- Gear in a prosthetic hand's drive that passes the motor's torque on, yet slips when the hand is forced open.
- Driven by a pinion of 19 teeth, module 0.5, 20 degrees, at a centre distance of 20 mm, with 1.4 N m.
- It runs on a collar's outer cone: 22 mm across at the wide end, narrowing by 12 degrees a side, 4.6 mm long.
- A flat plate, 25 mm across, presses it on that cone with 950 N.
- The slip must start above the working torque, and the wheel must not jam on its cone.
- Greased, inside a closed hand; 5.4 mm of pinion face to run on. 20 needed a year.

A 20 mm centre distance at module 0.5 means 80 teeth in all, so this wheel has 61. It passes 1.4 × 61/19 = 4.5 N m. At a greased friction of 0.1, the cone gives 0.1 × 950 × 10.5 mm / sin 12° = 4.8 N m, and the plate's face about 1.1 more. It slips near 5.9. The tangent of 12 degrees is 0.21, twice the friction, so the cone lets go again.

The pinion drives the teeth with 1.4 N m / 4.75 mm = 295 N. They bear most when the hand is forced open, because they hold the wheel until it slips: 5.9 N m / 15.25 mm = 387 N. On teeth this small that asks for a hard flank over a tough core: 16MnCr5, turned, hobbed and case-hardened. The bore's cone is ground last, because hardening distorts it and the slip torque depends on full contact.

The wheel is 5 mm wide, 0.4 more than the cone is long. The plate therefore bears on the wheel and never on the collar. Between bore and tooth roots at least 3.6 mm of rim remain.

CAD program (CadQuery, mm):

```python
"""Clutch wheel."""

import math
import cadquery as cq


def polar(radius, degrees):
    return radius * math.cos(math.radians(degrees)), radius * math.sin(math.radians(degrees))


FAST_MODULE = 0.5
WHEEL_TEETH = 61
BACKLASH = 0.04
GEAR_WIDTH = 5
CLUTCH_CONE = (22, 4.6)
CLUTCH_TAPER = 12


def gear_outline(module, teeth):
    """Involute teeth of 20 degrees, the first on +X."""
    pitch = module * teeth / 2
    base, root, tip = pitch * math.cos(math.radians(20)), pitch - 1.25 * module, pitch + module

    def half_tooth(r):
        roll, at_pitch = math.acos(min(base / r, 1)), math.radians(20)
        return math.degrees((math.pi * module / 2 - BACKLASH) / (2 * pitch) + math.tan(at_pitch) - at_pitch - math.tan(roll) + roll)

    # The root circle lies outside the base circle, so the flanks run down to the root
    mid = (root + tip) / 2
    step = 360 / teeth
    outline = cq.Workplane("XY").moveTo(*polar(root, -half_tooth(root)))
    for k in range(teeth):
        middle = k * step
        if k:
            outline = outline.lineTo(*polar(root, middle - half_tooth(root)))
        outline = (
            outline
            .threePointArc(polar(mid, middle - half_tooth(mid)), polar(tip, middle - half_tooth(tip)))
            .threePointArc(polar(tip, middle), polar(tip, middle + half_tooth(tip)))
            .threePointArc(polar(mid, middle + half_tooth(mid)), polar(root, middle + half_tooth(root)))
        )
    return outline.close()


def clutch_cone(length):
    """Corners of the clutch's cone, from the wheel's inner face."""
    return [(CLUTCH_CONE[0] / 2 - z * math.tan(math.radians(CLUTCH_TAPER)), z) for z in (0, length)]


cone = (
    cq.Workplane("XZ")
    .polyline([(0, 0), *clutch_cone(GEAR_WIDTH), (0, GEAR_WIDTH)])
    .close()
    .revolve(360, (0, 0, 0), (0, 1, 0))
)

wheel = gear_outline(FAST_MODULE, WHEEL_TEETH).extrude(GEAR_WIDTH).cut(cone)

result = wheel
```
